In the wrist of an industrial arm a 60 mm square servo passes through a window in the fork, and needs a mount that slides 2 mm each way to tension its belt. Take the motor's axis as datum, with x toward the driven pulley. The window is 68 mm long in x and 66 mm wide, in a flat floor with four M4 threads at x = 7 and 27, 38.5 mm to each side. The recess round it is 93 mm wide and ends in a round of R46.5 centred at x = 1.5. The motor has a 50 mm pilot and four M5 screws on a 70 mm circle, put in from its own side. The belt pulls with up to 300 N. 600 a year.

Everything lies in one plane, so this is a flat plate with the motor hung under it, its flange in the window. I cut it by laser from 5 mm mild steel, and the M5 threads are tapped straight into the sheet. Aluminium of that thickness would hold them less well.

The plate is 90 mm wide. Its rear end is rounded to R44 and lies 41.5 mm behind the axis, so it still clears the recess by 1 mm when slid right back.

Four slots, 4.5 mm wide with 4 mm between their end centres, give the 2 mm each way. Friction must hold the setting: four M4 screws at about 2.5 kN each give 4 × 2,500 × 0.15 = 1,500 N, five times the belt's pull. The pilot hole has 0.4 mm of play. Zinc plating protects the plate.

The part in CadQuery (millimetres):

```python
"""J5 motor plate. ."""

import cadquery as cq

CLEARANCE = {3: 3.4, 4: 4.5, 5: 5.5, 6: 6.6, 8: 9, 10: 11, 12: 13.5}

SERVO_PILOT, SERVO_HOLES, SERVO_SCREW = 50, 70, 5
MOTOR_SHEET = 5
J5_PLAY = 2
J5_PLATE_SCREW = 4
J5_PLATE_POINTS = [(x, z) for x in (7, 27) for z in (-38.5, 38.5)]


def motor_holes():
    """The holes for a 60 mm servo's pilot and screws."""
    return (
        cq.Workplane("XY")
        .circle(SERVO_PILOT / 2 + 0.2)
        .polarArray(SERVO_HOLES / 2, 45, 360, 4)
        .circle(SERVO_SCREW / 2)
        .extrude(MOTOR_SHEET)
    )


slots = (
    cq.Workplane("XY")
    .pushPoints(J5_PLATE_POINTS)
    .slot2D(2 * J5_PLAY + CLEARANCE[J5_PLATE_SCREW], CLEARANCE[J5_PLATE_SCREW])
    .extrude(MOTOR_SHEET)
)

plate = (
    cq.Workplane("XY")
    .box(39 + 41.5, 90, MOTOR_SHEET, centered=(False, True, False))
    .translate((-41.5, 0, 0))
    .edges("|Z and <X").fillet(44)
    .edges("|Z and >X").fillet(5)
    .cut(motor_holes())
    .cut(slots)
)

result = plate
```
